- Check valve in a pool robot's filter canister: opens while the pump draws, and keeps the dirt in when it stops or the canister is lifted out.
- Seat: the flat top of an upright plastic inlet, about 175 x 27 mm inside, with walls 2.2 mm thick. Datum: the middle of the opening, y aft.
- Three bosses behind it for 2.9 mm screws, at x -70, 0 and 70, y 21.5, level with the seat.
- The canister's front wall stands at y -19.7. The water should leave upward along it.
- Flow: 16 m³/h, arriving through a neck of 170 x 22 mm.
- Chlorinated water, leaves and sand; no adjustment.
- 30,000 a year.

A pinned flap would give sand a joint to jam, so the valve is a single piece of rubber that bends along its rear edge. EPDM stands chlorine, and a flat shape can be die cut from 1.5 mm sheet without a mould.

It measures 180 x 44 mm. At the front and sides it covers the 2.2 mm wall of the inlet, which is its sealing face, and stays 3.6 mm clear of the canister's front wall. At the rear it runs on over the three bosses, where screws through 3.2 mm holes clamp it under a strip of stainless steel 316, 180 x 12 x 1 mm. Without the strip, the three heads would hold only 3 x 5.5 = 17 mm of the 180 mm edge, and between them the flow would lift the soft rubber and escape to the rear. The strip's front edge lies at y 15, over the inlet's rear wall, and is deburred, since the rubber bends round it. The strip is a separate piece, cut from sheet, with three 3.2 mm holes at x -70, 0 and 70, 6.5 mm behind that edge; the model shows the rubber alone. The strip's other edges are deburred too, and its corners rounded to 5 mm like the rubber's, so that they do not cut a hand that cleans the canister.

Because it is held behind, the front edge lifts and sends the water up the front wall. About 31 mm of it swings free, ahead of the strip. At 50° the edge stands 31 x sin 50° = 24 mm high, and 19.7 + 15 - 31 x cos 50° = 15 mm from the front wall. Upward the water thus has 180 x 15 = 2,700 mm², less than the 3,740 mm² of the neck. The two open sides add 15 x 24 + 20 x 24 / 2 = 600 mm² each, which makes 3,900 mm² in all, just more than the neck. When the flow stops, the rubber's own spring and weight lay it flat again.

The model, in FreeCAD:

```python
"""Inlet flap. Lifts in the flow and turns it up the front wall, where it starts the swirl; falls shut when the pump stops.
The middle of the inlet's opening, the brief's datum, lies at x 0, y -86 here, and the seat at z 64."""

import FreeCAD as App
import Part
from FreeCAD import Vector

SMALL_CLEAR_D = 3.2
INLET_Y = -86
INLET_L = 24
INLET_NECK = 170
FLAP_T = 1.5
BASKET_T = 2.2
CHIMNEY_TOP, CHIMNEY_SCREWS = 64, [(x, -64.5) for x in (-70, 0, 70)]


def round_neck(grow):
    """An outline at a distance round the inlet's neck."""
    u = INLET_NECK / 2 + 2.6 + grow
    v = (INLET_L - 2) / 2 + 2.6 + grow
    return -u, u, INLET_Y - v, INLET_Y + v


def chimney(grow=0.0):
    return round_neck(0.3 + grow)


def inlet_flap_outline():
    x0, x1, y0, _ = chimney(BASKET_T)
    return x0, x1, y0, CHIMNEY_SCREWS[0][1] + 6


x0, x1, y0, y1 = inlet_flap_outline()
flap = Part.makeBox(x1 - x0, y1 - y0, FLAP_T, Vector(x0, y0, CHIMNEY_TOP))
flap = flap.makeFillet(5, [e for e in flap.Edges if e.BoundBox.ZLength > FLAP_T / 2])
holes = [Part.makeCylinder(SMALL_CLEAR_D / 2, FLAP_T + 2, Vector(x, y, CHIMNEY_TOP - 1)) for x, y in CHIMNEY_SCREWS]
flap = flap.cut(holes)  # under the heads lies a steel strip, a separate piece, from y -71 to -59

result = flap
Part.show(result)
```
